Cables inside a battery cart need fixed points on bare steel walls, where no rail or bar is near. The part is joined to a flat steel face and holds a bundle up to 14 mm thick with one ordinary cable tie, up to 9 mm wide. The tie has to pass between part and wall, and the cable rests on the part's outer edge, so that edge must not cut. The load is only the cable's own weight between points 480 mm apart, plus some shaking as the cart rolls. Five are welded to the frame and painted together with it, and a sixth to the end wall of the battery tray, painted with the tray. Six per cart, 180 a year.

A flat bridge stood on edge does the job without a fold or a screw. It is laser-cut from 6 mm S235, 90 mm long and 20 mm high, with a window 30 mm wide and 10 mm high at the wall. A 9 mm tie threads through easily and has room to be pulled tight.

The two feet are 30 mm long, enough for a short weld on each, clear of the window. The outer corners are rounded to 5 mm and those of the window to 3 mm. Tumbling takes the burr off every edge before welding, because the cable and the tie both bear on cut edges. The cable's weight is trifling for this section; 6 mm is chosen so that the feet weld to thick plate without burning away.

CAD program (CadQuery, mm):

```python
"""Tie bridge."""

import cadquery as cq

END_T = 6
BRIDGE = (90, 20, 30, 10)  # length, height, and the window of a tie bridge

length, height, span, rise = BRIDGE

window = (
    cq.Workplane("XY")
    .box(span, rise, END_T, centered=(True, False, False))
    .edges("|Z and >Y")
    .fillet(3)
)

bridge = (
    cq.Workplane("XY")
    .box(length, height, END_T, centered=(True, False, False))
    .edges("|Z and >Y")
    .fillet(5)
    .cut(window)
)

result = bridge
```
